Right side of an open clockwork toy body; it carries one end of every shaft. Millimetres: x back from the nose, y up from the lower edge.

- Bearings for 1.5 shafts: (12.5, 4.8), (33.5, 4.8), (54.5, 4.8), (75.5, 4.8), (40.60, 20.16), (49.72, 19.12).
- For 2.0 shafts: (23, 8.91), (44, 8.91), (65, 8.91), (80.02, 14.50), (31.59, 15.86).
- For a square bar, 3.29 over its corners: (97.58, 10.77), loaded to 52 N.
- Fixings: 2.0 rivet (55.46, 14.95); 3.5 eyelet (12.5, 16); 1.6 post ends (122.6, 4.9) and (122.6, 21.1).
- The left plate's outer face is 15 from this one's. Nose and chin slope back at 50° from (0.5, 13). This plate closes the nose and holds the left plate there, whose edge is free from 1.0 to 3.8 and 13.6 to 16.4 along the slope. The left plate closes the chin.
- Bare hands, indoors. 30,000 a year.

Sixteen holes, twelve of them bearings, must keep their places on every piece, and 30,000 a year pays for a progressive die. I use 0.5 mm 304 stainless, polished, because hands touch it and it needs no plating.

Sheet that thin is a poor bearing. The die therefore draws a collar 0.6 mm outward at each shaft, which makes the bearing 0.9 mm long, with 0.1 mm of play on the round shafts. A 0.2 mm radius at the inner mouth leads the shaft in. Rivet, eyelet and posts get plain holes, 0.1 mm over size.

Lips folded inward along top and bottom, 3.6 mm wide, stiffen the long edges and leave the middle open. The nose panel folds across to the left plate. At its two ends, tabs 2.6 mm wide pass through the free places and are folded over that plate after fitting, so the joint needs no screw. A narrow lip on the chin laps over the left plate's panel. The tail is forked like a fish's, with its points rounded to 1.3 mm. The fork's root, before it is rounded, lies at x = 117.1, which leaves 0.99 mm of sheet beside each post hole and puts the 2.9 mm heads of the riveted post ends wholly on the sheet. A root 0.7 mm further forward leaves only 0.49 mm, which can bulge in riveting, and the heads then overhang the edge by 0.1 mm. The posts are riveted to the left plate too, so I ask its designer to move that fork's root back 0.7 mm, to the same x = 117.1.

CAD program (build123d, mm):

```python
"""Right plate. Its two nose tabs are folded over the left plate after fitting."""

from collections import namedtuple
from math import acos, cos, degrees, radians, sin, tan
from build123d import *

def polar(length, angle, start=(0, 0)):
    """The point that lies length away from start, at that angle."""
    return (start[0] + length * cos(radians(angle)), start[1] + length * sin(radians(angle)))


SHEET = 0.5
BEND_R = 0.5
HALF_WIDTH = 7.5
INSIDE = HALF_WIDTH - SHEET
BEND_OUT = BEND_R + SHEET
HEIGHT = 26
NOSE = (0.5, HEIGHT / 2)  # where the outer faces of nose and chin would meet
NOSE_ANGLE = 50
NOSE_SPAN = (1.0, 16.4)  # along the slope
CHIN_SPAN = (1.0, 10.5)
PANEL_WIDTH = 14.2  # a panel's edge seats in the other plate's bend
LAP_RISE = SHEET + 0.05  # a lapping lip lies on the other plate's panel
LAP_WIDTH = 2.8
LAP_NOTCH = 1.4
TAB_WIDTH = 2.6
TAB_REACH = 3.6
TAB_PLAY = 0.2
LIP_SPAN = (12.6, 84.2)
LIP_WIDTH = 3.6
LIP_CHAMFER = LIP_WIDTH - BEND_OUT
CHIN_END = NOSE[0] + BEND_OUT / sin(radians(NOSE_ANGLE)) + (HEIGHT / 2 - BEND_OUT) / tan(radians(NOSE_ANGLE))  # where the slope meets the lip's bend
SKID = 0.9  # the chin's slope runs on through the lower lip's bend, so that the belly slides over an edge
RELIEF, RELIEF_DEPTH = 0.6, 0.3  # a notch at the end of each lip
EDGE_DROP = 0.1
FORK = (117.1, HEIGHT / 2)  # leaves 0.99 of sheet beside the post holes, and carries the posts' riveted heads
FORK_ANGLE = 45
FIN_R = 1.3
CORNER_R = 0.3
COLLAR_HEIGHT, COLLAR_R = 0.6, 0.2  # the radius blends a collar into the plate, and inside it leads the pivot in
PIVOT_PLAY = 0.1
Gear = namedtuple("Gear", "module teeth shift addendum")
MODULE, FINE_MODULE = 0.5, 0.4  # drive and regulator
MAIN_WHEEL = Gear(MODULE, 41, -0.1, 0.9)  # stays inside the plates' edge
TRANSFER_WHEEL = Gear(MODULE, 31, 0, 1)
AXLE_PINION = Gear(MODULE, 11, 0.4, 0.95)  # every pinion is shifted clear of undercut
IDLER_WHEEL = Gear(MODULE, 34, -0.35, 1)  # stays inside the lips
REGULATOR_PINION = Gear(MODULE, 10, 0.45, 0.9)
REGULATOR_WHEEL = Gear(FINE_MODULE, 39, 0, 1)
THIRD_WHEEL = Gear(FINE_MODULE, 35, 0, 1)
ARBOR_PINION = Gear(FINE_MODULE, 10, 0.45, 0.9)


def centres(wheel, pinion):
    return wheel.module * ((wheel.teeth + pinion.teeth) / 2 + wheel.shift + pinion.shift)


FIRST_AXLE = (12.5, 4.8)
AXLE_PITCH = 21
AXLES = [(FIRST_AXLE[0] + k * AXLE_PITCH, FIRST_AXLE[1]) for k in range(4)]
IDLER_ANGLE = degrees(acos(AXLE_PITCH / 2 / centres(IDLER_WHEEL, AXLE_PINION)))
IDLERS = [polar(centres(IDLER_WHEEL, AXLE_PINION), IDLER_ANGLE, axle) for axle in AXLES[:3]]
TRANSFER = polar(centres(TRANSFER_WHEEL, AXLE_PINION), 65, AXLES[3])
ARBOR_BEARING = -12
ARBOR = polar(centres(MAIN_WHEEL, TRANSFER_WHEEL), ARBOR_BEARING, TRANSFER)
REGULATOR = polar(centres(IDLER_WHEEL, REGULATOR_PINION), 39, IDLERS[0])
THIRD = polar(centres(REGULATOR_WHEEL, ARBOR_PINION), 25.5, REGULATOR)
ESCAPE = polar(centres(THIRD_WHEEL, ARBOR_PINION), -6.5, THIRD)
PALLET_CENTRES = 7.1
PALLET_BEARING = -36
PALLET = polar(PALLET_CENTRES, PALLET_BEARING, ESCAPE)
EYE = (12.5, 16)
POST_X, POST_RISE = 122.6, 8.1
POSTS = [(POST_X, HEIGHT / 2 + POST_RISE), (POST_X, HEIGHT / 2 - POST_RISE)]
SPINDLE_D = 2
PIVOT_D = 1.5
WIRE_D = 1.5
ARBOR_HOLE = 3.4
SPIGOT_D = 1.6
EYELET_D = 3.5
RIVET_D = 2
RIVET_PLAY = 0.1
COLLARS = ([(at, WIRE_D + PIVOT_PLAY) for at in AXLES] + [(at, SPINDLE_D + PIVOT_PLAY) for at in (*IDLERS, TRANSFER, REGULATOR)]
           + [(at, PIVOT_D + PIVOT_PLAY) for at in (THIRD, ESCAPE)] + [(ARBOR, ARBOR_HOLE)])
TABS = [(NOSE_SPAN[0], NOSE_SPAN[0] + TAB_WIDTH), (NOSE_SPAN[1] - TAB_WIDTH, NOSE_SPAN[1])]
LEFT, RIGHT = 1, -1
PLAIN_HOLES = [(at, d + RIVET_PLAY) for at, d in ((EYE, EYELET_D), (PALLET, RIVET_D), *((post, SPIGOT_D) for post in POSTS))]


def rounded_outline(corners):
    """A face through corners (x, y) or (x, y, radius)."""
    with BuildSketch(mode=Mode.PRIVATE) as outline:
        Polygon(*[c[:2] for c in corners], align=None)
        for x, y, *radius in corners:
            if radius and radius[0]:
                fillet(outline.vertices().sort_by_distance((x, y, 0))[0], radius[0])
    face = outline.face()
    return face if face.normal_at().Z > 0 else -face


def slab(face, start, end):
    """The face drawn out from one level across the body to another."""
    with BuildPart(mode=Mode.PRIVATE) as part:
        with BuildSketch(Plane.XY.offset(start)):
            add(face)
        extrude(amount=end - start)
    return part.part


def turned(profile):
    """A solid about Z through the corners (radius, z) or (radius, z, fillet)."""
    with BuildPart(mode=Mode.PRIVATE) as part:
        with BuildSketch(Plane.XZ):
            add(rounded_outline(profile))
        revolve(axis=Axis.Z)
    return part.part


NOSE_EDGE = (NOSE, NOSE_ANGLE, NOSE_ANGLE + 90)
CHIN_EDGE = (NOSE, -NOSE_ANGLE, -NOSE_ANGLE - 90)
TOP_EDGE = ((0, HEIGHT), 0, 90)
BOTTOM_EDGE = ((0, 0), 0, -90)


def on_edge(edge, along, out):
    origin, direction, outward = edge
    return polar(out, outward, polar(along, direction, origin))


def flanges(side, tab_length=0.0):
    """Each flange as (edge, rise over the edge, span of the bend, outline); outlines are (along, in from the plate's outer face, radius)."""
    a, b = LIP_SPAN

    def lip(start):
        return [(start, BEND_OUT), (start + LIP_CHAMFER, LIP_WIDTH, CORNER_R), (b - LIP_CHAMFER, LIP_WIDTH, CORNER_R), (b, BEND_OUT)]

    lips = [(TOP_EDGE, 0, LIP_SPAN, lip(a)), (BOTTOM_EDGE, 0, (CHIN_END, b), lip(CHIN_END + SKID))]

    def plain(span, width):
        return [(span[0], BEND_OUT), (span[0], width, CORNER_R), (span[1], width, CORNER_R), (span[1], BEND_OUT)]

    (n0, n1), (low, high) = NOSE_SPAN, (TABS[0][1], TABS[1][0])
    if side == LEFT:
        a, b = low + TAB_PLAY, high - TAB_PLAY
        lap = [(a, BEND_OUT), (a, LAP_NOTCH), (n0, LAP_NOTCH, CORNER_R), (n0, LAP_WIDTH, CORNER_R),
               (n1, LAP_WIDTH, CORNER_R), (n1, LAP_NOTCH, CORNER_R), (b, LAP_NOTCH), (b, BEND_OUT)]
        return lips + [(NOSE_EDGE, LAP_RISE, (a, b), lap), (CHIN_EDGE, 0, CHIN_SPAN, plain(CHIN_SPAN, PANEL_WIDTH))]
    end = HALF_WIDTH + INSIDE + tab_length
    round_end = (TAB_WIDTH / 2 - TAB_PLAY) if tab_length else 0
    panel = [(n0, BEND_OUT), (n0, end, round_end), (low, end, round_end), (low, PANEL_WIDTH),
             (high, PANEL_WIDTH), (high, end, round_end), (n1, end, round_end), (n1, BEND_OUT)]
    return lips + [(NOSE_EDGE, 0, NOSE_SPAN, panel), (CHIN_EDGE, LAP_RISE, CHIN_SPAN, plain(CHIN_SPAN, LAP_WIDTH))]


def plate_outline(side):
    """The flat face of a plate, up to where its bends begin."""
    slope = tan(radians(NOSE_ANGLE))
    tip = on_edge(NOSE_EDGE, BEND_OUT / slope, -BEND_OUT)
    fin = FORK[0] + (HEIGHT / 2 - EDGE_DROP) / tan(radians(FORK_ANGLE))
    lower = [(CHIN_END, BEND_OUT), (LIP_SPAN[1], BEND_OUT), (LIP_SPAN[1], BEND_OUT + RELIEF_DEPTH), (LIP_SPAN[1] + RELIEF, BEND_OUT + RELIEF_DEPTH),
             (LIP_SPAN[1] + RELIEF, EDGE_DROP, CORNER_R), (fin, EDGE_DROP, FIN_R)]
    upper = [(x, HEIGHT - y, *radius) for x, y, *radius in reversed(lower)]
    edge, _, (a, b), _ = next(f for f in flanges(side) if f[1])
    step = [on_edge(edge, s, out) for s, out in ((a, -BEND_OUT), (a, LAP_RISE - BEND_OUT), (b, LAP_RISE - BEND_OUT), (b, -BEND_OUT))]
    nose, chin = (step[::-1], []) if side == LEFT else ([], step)
    return [tip, *chin, *lower, (*FORK, FIN_R), *upper, *nose]


def edge_plane(edge, along, side):
    """Across the edge at that place: x out of the plate, y from the plate's outer face toward the other plate."""
    out = Vector(*polar(1, edge[2]), 0)
    return Plane((*on_edge(edge, along, 0), side * HALF_WIDTH), x_dir=out, z_dir=out.cross(Vector(0, 0, -side)))


def bend(edge, span, side, centre, start_angle, skew=0.0):
    """A quarter bend along the edge, about centre in the plane across it; its first end falls back by skew on the way round."""
    with BuildPart(mode=Mode.PRIVATE) as part:
        with BuildSketch(edge_plane(edge, span[0], side)):
            with BuildLine():
                outer = CenterArc(centre, BEND_OUT, start_angle, 90)
                inner = CenterArc(centre, BEND_R, start_angle, 90)
                Line(outer @ 0, inner @ 0)
                Line(outer @ 1, inner @ 1)
            make_face()
        extrude(amount=span[1] - span[0], dir=(*polar(1, edge[1]), 0))
        if skew:
            def cut_at(share):
                corners = [edge_plane(edge, along, side).from_local_coords(polar(r, start_angle + 90 * share, centre))
                           for along in (span[0] - skew, span[0] + skew * share) for r in (BEND_R / 2, BEND_OUT + BEND_R / 2)]
                return Face(Wire.make_polygon([corners[k] for k in (0, 1, 3, 2)]))

            loft([cut_at(k / 4) for k in range(-1, 6)], mode=Mode.SUBTRACT)
    return part.part


def flange(edge, rise, outline, side):
    """The flat of a flange, square to the plate."""
    along, inward = Vector(*polar(1, edge[1]), 0), Vector(0, 0, -side)
    with BuildPart(mode=Mode.PRIVATE) as part:
        with BuildSketch(Plane((*on_edge(edge, 0, rise), side * HALF_WIDTH), x_dir=along, z_dir=along.cross(inward))):
            add(rounded_outline(outline))
        extrude(amount=SHEET, dir=(*polar(-1, edge[2]), 0))
    return part.part


def drawn_collar(d, side):
    """A pivot's bearing, with the ring of sheet that it is drawn from."""
    bore, wall, ring = d / 2, (d + SHEET) / 2, d / 2 + SHEET
    inner, outer, top = side * INSIDE, side * HALF_WIDTH, side * (HALF_WIDTH + COLLAR_HEIGHT)
    return turned([(bore, inner, COLLAR_R), (ring, inner), (ring, outer), (wall, outer, COLLAR_R), (wall, top), (bore, top)])


def side_plate(side, tab_length=0.0):
    """What both plates share: the fish outline, lips, panels, drawn collars and rivet holes."""
    with BuildPart(mode=Mode.PRIVATE) as plate:
        with BuildSketch(Plane.XY.offset(side * HALF_WIDTH)):
            add(rounded_outline(plate_outline(side)))
            for at, d in [(at, d + 2 * SHEET) for at, d in COLLARS] + PLAIN_HOLES:
                with Locations(at):
                    Circle(d / 2, mode=Mode.SUBTRACT)
        extrude(amount=-side * SHEET)
        for at, d in COLLARS:
            with Locations(at):
                add(drawn_collar(d, side))
        for edge, rise, span, outline in flanges(side, tab_length):
            add(bend(edge, span, side, (rise - BEND_OUT, BEND_OUT), -90, skew=outline[0][0] - span[0]))
            add(flange(edge, rise, outline, side))
    return plate.part


round_end = TAB_WIDTH / 2 - TAB_PLAY
with BuildPart() as plate:
    add(side_plate(RIGHT))
    for a, b in TABS:
        add(bend(NOSE_EDGE, (a, b), RIGHT, (-BEND_OUT, HALF_WIDTH + INSIDE), 0))
        corners = [(a, -BEND_OUT, 0), (a, -TAB_REACH, round_end), (b, -TAB_REACH, round_end), (b, -BEND_OUT, 0)]
        add(slab(rounded_outline([(*on_edge(NOSE_EDGE, s, out), r) for s, out, r in corners]), HALF_WIDTH, HALF_WIDTH + SHEET))

result = plate.part
```
